Two rings in the frame of an ion source must stand 29 mm apart, face to face. Six of these parts hold them there, one round each M6 screw that clamps the stack.

The screws stand 281.4 mm from the source's axis, and both rings have 6.6 mm holes for them. A sheet shroud surrounds the frame at an inside radius of 289.5 mm and must slide past. On the inner side a live contact comes, when hot, to within 14 mm of one screw's centre; keep 2 mm or more from it.

The part must bear all that an M6 stainless screw can pull, about 20.1 mm² × 450 MPa = 9 kN. It works in vacuum and is baked at 150 °C. Yearly need: 240.

A plain sleeve does this job: 14 mm outside, 6.6 mm bore, 29 mm long. I turn it from 304 bar, so both ends are faced square and all six come out at one length; otherwise the upper ring would sit tilted.

The outside diameter is the real choice. The shroud is 8.1 mm from the screw's centre, so a radius of 7 mm leaves 1.1 mm for it to slide past. On the inner side about 7 mm remains to the live contact.

The section is π/4 × (14² - 6.6²) = 120 mm², six times that of the screw. At 9 kN it sees 9,000 / 120 = 75 MPa, so the screw would yield long before the sleeve.

The bore matches the holes in the rings and leaves 0.3 mm round the screw.

The model, in FreeCAD:

```python
"""Spacer."""

import FreeCAD as App
import Part
from FreeCAD import Vector

CLEAR = {2: 2.4, 3: 3.4, 4: 4.5, 5: 5.3, 6: 6.6, 8: 9}
FRONT_T = 6
RING_T = 16
DECK_Z = -51
SPACER_D, SPACER_H = 14, -DECK_Z - FRONT_T - RING_T


def disc(d, z0, z1, bore=0):
    base = Vector(0, 0, z0)
    body = Part.makeCylinder(d / 2, z1 - z0, base)
    if bore:
        body = body.cut(Part.makeCylinder(bore / 2, z1 - z0, base))
    return body


d = SPACER_D
bore = CLEAR[6]
length = SPACER_H

result = disc(d, 0, length, bore)
Part.show(result)
```
